The open end of a gripper's cylinder has to be closed, under a flat robot adapter. Heights are from the mounting face, upward into the body.

- Cylinder: 33 mm bore, 8 bar, so 684 N on the cover.
- Body: a seat at 2.4, in a recess 35 mm across with three ears 9.2 mm across; the ears and their M3 threads are on a 40 mm circle at 70, 190 and 310°.
- The adapter lies at 0 and must not be touched.
- Piston: its 18 mm hub must stop at 4.0, while its face stands at 6.0 with an air gap under it.
- Piston screw: the 7.6 mm head reaches down to 1.6.
- An air hole enters the bore between 5.05 and 6.55 and must not be closed.
- The cover must come out for service without prying, and store two M3 × 3 set screws.
- 600 a year; the piston side sees greased, filtered air.

Sealing in the bore decides the form: a spigot turned from 6061-T6 bar, with a thin flange whose three ears are milled. It is anodised.

The flange is 2.2 mm thick and lies 0.2 mm under the mounting face. Countersunk M3 screws through the ears hold 684 / 3 = 228 N each. The spigot is 32.92 mm across, and its groove, 30.6 mm across, squeezes a 1.5 mm O-ring by 20%.

The spigot ends at 5.5 mm, which leaves 0.5 mm under the piston's face for air. A 19 mm dish stops the hub at 4.0. A 9 mm well goes down to 1.3 and clears the screw head by 0.3; the 1.1 mm left below carries 8 bar over that small disc easily.

Two M3 threads, 25 mm apart, draw the cover out and store the set screws. They are blind, with 0.8 mm left above, so they cannot leak.

The model, in CadQuery:

```python
"""Rear cover. Origin on the housing's mounting face."""

from math import cos, hypot, radians, sin
import cadquery as cq

ARMS = (90, 210, 330)
LEAD = 0.3  # lead-in of seats and spigots
MOUTH = 0.2  # countersink of small holes
PITCH = {2: 0.4, 2.5: 0.45, 3: 0.5, 4: 0.7, 5: 0.8}  # ISO metric coarse
BORE = 33  # H7, before the hard coat; polished after it
BOTTOM_Z = 5.5
END_GAP = 0.5
HUB_D, HUB_H = 18, 2  # the piston's hub, which stops on this cover
PISTON_Z = BOTTOM_Z + END_GAP - HUB_H
FEED_THREAD = 3
REAR_D = 34.8
REAR_Z = 0.2
REAR_SEAT_Z = 2.4
EAR_ANGLES, EAR_R, EAR_D, EAR_BLEND = tuple(arm - 20 for arm in ARMS), 20, 9, 2.2
SPIGOT_D = BORE - 0.08
O_GROOVE_D = 30.6
O_GROOVE_W = 1.85
O_GROOVE_Z = 3
DISH_D, WELL_D, WELL_Z = HUB_D + 1, 9, 1.3  # room for the piston's hub and screw
PULL_ANGLES, PULL_R, PULL_DEPTH, PULL_DRILLED = (0, 180), 12.5, 3.75, 4.5  # two blind M3 threads draw the cover out; the two set screws are kept in them
REAR_HOLE = 3.4
REAR_SINK = 6.8


def at(angle, r):
    """The point r along the direction angle."""
    a = radians(angle)
    return r * cos(a), r * sin(a)


def tap_drill(thread):
    return round(thread - PITCH[thread], 2)


def turned(*profile):
    """A body of revolution about z, from (radius, height) points."""
    return cq.Workplane("XZ").polyline(profile).close().revolve(360, (0, 0), (0, 1))


def rear_flange():
    """The rear cover's flange with its three ears."""
    thickness = REAR_SEAT_Z - REAR_Z
    return (
        cq.Workplane("XY", origin=(0, 0, REAR_Z))
        .circle(REAR_D / 2)
        .extrude(thickness)
        .pushPoints([at(angle, EAR_R) for angle in EAR_ANGLES])
        .circle(EAR_D / 2)
        .extrude(thickness)
        .edges("|Z")
        .filter(lambda e: abs(hypot(e.Center().x, e.Center().y) - REAR_D / 2) < 1e-3 and abs(e.Center().y) > 1e-3)
        .fillet(EAR_BLEND)
    )


r, groove = SPIGOT_D / 2, O_GROOVE_D / 2
spigot = turned((0, REAR_SEAT_Z), (r, REAR_SEAT_Z), (r, O_GROOVE_Z), (groove, O_GROOVE_Z), (groove, O_GROOVE_Z + O_GROOVE_W),
                (r, O_GROOVE_Z + O_GROOVE_W), (r, BOTTOM_Z - LEAD), (r - LEAD, BOTTOM_Z), (0, BOTTOM_Z))
cover = (
    rear_flange()
    .union(spigot)
    .copyWorkplane(cq.Workplane("XY", origin=(0, 0, BOTTOM_Z)))
    .pushPoints([(0, 0)])
    .cboreHole(WELL_D, DISH_D, BOTTOM_Z - PISTON_Z, BOTTOM_Z - WELL_Z)
)

thread_r, drill_r = FEED_THREAD / 2, tap_drill(FEED_THREAD) / 2
pull = turned((0, 0), (thread_r + MOUTH, 0), (thread_r, MOUTH), (thread_r, PULL_DEPTH),
              (drill_r, PULL_DEPTH), (drill_r, PULL_DRILLED), (0, PULL_DRILLED))
for angle in PULL_ANGLES:
    cover = cover.cut(pull.translate((*at(angle, PULL_R), REAR_Z)))

# seen from the rear, the angles run the other way
rear = cq.Plane(origin=(0, 0, REAR_Z), xDir=(1, 0, 0), normal=(0, 0, -1))
result = (
    cover.copyWorkplane(cq.Workplane(rear))
    .pushPoints([at(-angle, EAR_R) for angle in EAR_ANGLES])
    .cskHole(REAR_HOLE, REAR_SINK, 90)
)
```
